Background: a strain wave reducer's input shaft also forces a thin ball bearing oval. Up to 0.9 N m and 8,500 rpm. z = 0 is the input face.

Requirements:
- Coupling end 6 h6, from z −15 to 0, with a flat 10.5 mm long and 0.5 mm deep.
- Lip seal for 8 mm, z 0 to 5.
- Ball bearing 8 × 19 × 6, z 7 to 13, already in its housing when the shaft enters from the output end; thrust both ways. Room: 19 mm bore to z 16, narrowed to 11.8 mm at z 13 to 14 by the lugs of the housing's retaining ring, then 34 mm.
- Thin bearing 25 × 34 × 6, z 20.7 to 26.7, sprung 0.18 mm out on one axis and in on the other. Its loose cage, 28.1 mm inside and 30.9 mm outside with its back at z 20.3, must not walk toward the input.
- Ball bearing 5 × 13 × 4, z 27.8 to 31.8.
- The oval must run true to both bearings.
- 2,000 a year.

Running true decides the layout: cam and shaft are one piece, with no joint between oval and journals. It is turned from pre-hardened 42CrMo4 bar, and journals and cam are ground between the same 60° centres. Strength is no issue: at the flat, taken as 5.5 mm round, 16 × 900 / (π × 5.5³) = 28 MPa.

The shaft enters from the output end, so diameters step down toward the coupling. The seal track is 7.99 mm, so the 8 mm bearing slips over it, and it is hardened against the lip at 3.6 m/s. A 10.5 mm shoulder at z 13 and a retaining-ring groove below z 7 take thrust both ways.

The cam is an ellipse with half-axes of 12.683 and 12.323 mm, the thin bearing's seat plus and minus 0.18. A relief at its foot lets the grinding wheel run out, and a chamfered nose leads the bearing on. A 30 mm flange stops the cage.

CAD program (CadQuery, mm):

```python
"""Input shaft. Shaft and wave generator cam in one piece; the cam's long axis lies on x."""

from math import radians, tan
import cadquery as cq

JOURNAL_GRIP = 0.006  # k5 journals and cam
LEAD_IN = 0.4
EDGE = 0.2
WAVE = 0.18  # one module of the reducer's teeth: the cam springs the thin bearing out so far on its long axis, and in as far on the short one
BEARING_698, BEARING_698_Z = (8, 19, 6, 11.5, 15.6), 7
BEARING_695, BEARING_695_Z = (5, 13, 4, 7.6, 10.2), 27.8
BEARING_698_TOP, BEARING_695_TOP = BEARING_698_Z + BEARING_698[2], BEARING_695_Z + BEARING_695[2]
SHAFT_GROOVE_D = 7.6
SHAFT_GROOVE_WIDTH = 0.9
SHAFT_D, SHAFT_Z = 6, -15
FLAT_LENGTH, FLAT_DEPTH, FLAT_RUNOUT_R = 10.5, 0.5, 2  # it faces the cam's long axis
CENTRE_D, CENTRE_ANGLE = 2.5, 60  # journals and cam are ground between these centres
SEAL_TRACK_D = 7.99  # 8 h8: the bearing slips over it
SHOULDER_D, WAIST_D, WAIST_Z, COLLAR_D = 10.5, 14, 15, 7
GUARD_D, GUARD_Z, GUARD_TOP, CAM_STOP_D = 30, 19, 19.8, 26.4  # the guard keeps the cage in
CAM_D, CAM_Z, CAM_WIDTH = 25, 20.7, 6  # seat of a 25 x 34 x 6 flexible bearing
CAM_LONG_R, CAM_SHORT_R = ((CAM_D + JOURNAL_GRIP) / 2 + lift for lift in (WAVE, -WAVE))  # its girth is the bearing's k5 seat
CAM_RELIEF_D, CAM_RELIEF_WIDTH, CAM_NOSE_D = 24.2, 0.9, 24  # run-out for the wheel, and the foot of the lead-in
CAM_TOP = CAM_Z + CAM_WIDTH


def section(corners):
    """Half section to revolve. A corner is (r, z), or (r, z, c): a chamfer c, or a fillet if c is negative."""
    points = [corner[:2] for corner in corners]
    sketch = cq.Sketch().polygon(points + points[:1])
    for r, z, c in (corner for corner in corners if len(corner) == 3):
        sketch.reset().vertices(cq.selectors.NearestToPointSelector((r, z, 0)))
        if c > 0:
            sketch.chamfer(c)
        else:
            sketch.fillet(-c)
    return sketch.reset()


track, journal, stub = SEAL_TRACK_D / 2, (BEARING_698[0] + JOURNAL_GRIP) / 2, (BEARING_695[0] + JOURNAL_GRIP) / 2
groove, groove_z = SHAFT_GROOVE_D / 2, BEARING_698_Z - SHAFT_GROOVE_WIDTH
stop, relief, relief_top, nose = CAM_STOP_D / 2, CAM_RELIEF_D / 2, CAM_Z + CAM_RELIEF_WIDTH, CAM_NOSE_D / 2
centre = CENTRE_D / 2 / tan(radians(CENTRE_ANGLE / 2))
shaft = cq.Workplane("XZ").placeSketch(section([
    (0, SHAFT_Z + centre), (CENTRE_D / 2, SHAFT_Z), (SHAFT_D / 2, SHAFT_Z, LEAD_IN), (SHAFT_D / 2, 0, -LEAD_IN),
    (track, 0, LEAD_IN), (track, groove_z), (groove, groove_z), (groove, BEARING_698_Z), (journal, BEARING_698_Z),
    (journal, BEARING_698_TOP), (SHOULDER_D / 2, BEARING_698_TOP, EDGE), (SHOULDER_D / 2, WAIST_Z, -LEAD_IN),
    (WAIST_D / 2, WAIST_Z, LEAD_IN), (WAIST_D / 2, GUARD_Z, -1), (GUARD_D / 2, GUARD_Z), (GUARD_D / 2, GUARD_TOP),
    (stop, GUARD_TOP), (stop, CAM_Z), (relief, CAM_Z), (relief, relief_top), (stop, relief_top),
    (stop, CAM_TOP - (stop - nose)), (nose, CAM_TOP), (COLLAR_D / 2, CAM_TOP), (COLLAR_D / 2, BEARING_695_Z),
    (stub, BEARING_695_Z), (stub, BEARING_695_TOP, LEAD_IN), (CENTRE_D / 2, BEARING_695_TOP), (0, BEARING_695_TOP - centre),
])).revolve(360, (0, 0, 0), (0, 1, 0))

cam_surround = (
    cq.Workplane("XY", origin=(0, 0, CAM_Z))
    .circle(GUARD_D / 2)
    .ellipse(CAM_LONG_R, CAM_SHORT_R)
    .extrude(CAM_WIDTH)
)
flat = (
    cq.Workplane("XY")
    .box(SHAFT_D, 2 * SHAFT_D, 2 * FLAT_LENGTH, centered=(False, True, False))
    .edges("|Y")
    .fillet(FLAT_RUNOUT_R)
    .translate((SHAFT_D / 2 - FLAT_DEPTH, 0, SHAFT_Z + FLAT_RUNOUT_R - FLAT_LENGTH))
)

result = shaft.cut(cam_surround).cut(flat)
```
